All of the robot's supplies plug in at the rear wall of its foot. Please design the panel that carries the sockets. Heights are from the foot's underside, widths from its centre line.

The wall has an opening from -150 to 150 and from 50 to 165 high. Round it are six M6 threads at -166, 0 and 166, at heights 37 and 178. The panel may fill -340 to 340 and 10 to 205.

It takes:
- one power socket: body 82 x 44, flange 116 x 54, four M4 on 104 x 32;
- two round sockets: body 28, flange 38 square, four M4 on 28 x 28;
- one M16x1.5 bulkhead air fitting, hexagon 22, with a nut behind.

Plugs are pulled by hand, and sockets get replaced from outside. Dusty shop, 600 a year.

Sockets that are changed from outside shouldn't need nuts behind the panel. I make it 4 mm thick, so all twelve M4 threads can be cut straight into it, with nearly six turns each.

S235 is laser-cut, which gives the 84 x 46 mm window and the two 29 mm holes in one pass. Threads and the 16.5 mm hole for the air fitting are drilled in a jig, and the plate is zinc-plated.

It measures 360 x 165 mm and overlaps the opening by 30 mm at the sides and 25 above and below. The power socket sits in the middle at a height of 85, with the round ones 82 mm to either side, which leaves 5 mm between flanges. The air fitting goes above, at 30 mm from the centre line and 130 high, clear of the power socket's flange.

The part in FreeCAD (millimetres):

```python
"""Connector plate."""

import FreeCAD as App
import Part
from FreeCAD import Vector


def grid(us, vs):
    return [(u, v) for u in us for v in vs]


CLEAR = {6: 6.6}
CONNECTOR_PLATE = (-180, 25, 180, 190)
CONNECTOR_SCREWS = grid((-166, 0, 166), (37, 178))
POWER_SOCKET, SIGNAL_SOCKET, USER_SOCKET, AIR_INLET = (0, 85), (-82, 85), (82, 85), (30, 130)


def shifted(points, by):
    return [(u + by[0], v + by[1]) for u, v in points]


def around(centre, width, height):
    return (centre[0] - width / 2, centre[1] - height / 2, centre[0] + width / 2, centre[1] + height / 2)


def oblong(box, radius, lo, hi):
    u0, v0, u1, v1 = box
    body = Part.makeBox(u1 - u0, v1 - v0, hi - lo, Vector(u0, v0, lo))
    upright = [e for e in body.Edges if e.BoundBox.ZLength > (hi - lo) / 2]
    return body.makeFillet(radius, upright)


def discs(d, points, lo, hi):
    return [Part.makeCylinder(d / 2, hi - lo, Vector(u, v, lo)) for u, v in points]


SOCKET_SCREWS, ROUND_SOCKET_SCREWS = grid((-52, 52), (-16, 16)), grid((-14, 14), (-14, 14))
CONNECTOR_HOLES = shifted(SOCKET_SCREWS, POWER_SOCKET) + shifted(ROUND_SOCKET_SCREWS, SIGNAL_SOCKET) + shifted(ROUND_SOCKET_SCREWS, USER_SOCKET)

t = 4
holes = [
    (CLEAR[6], CONNECTOR_SCREWS),
    (29, [SIGNAL_SOCKET, USER_SOCKET]),
    (4, CONNECTOR_HOLES),  # M4, tapped through
    (16.5, [AIR_INLET]),
]

cuts = [oblong(around(POWER_SOCKET, 84, 46), 3, -1, t + 1)]
for d, points in holes:
    cuts += discs(d, points, -1, t + 1)

result = oblong(CONNECTOR_PLATE, 6, 0, t).cut(cuts)
Part.show(result)
```
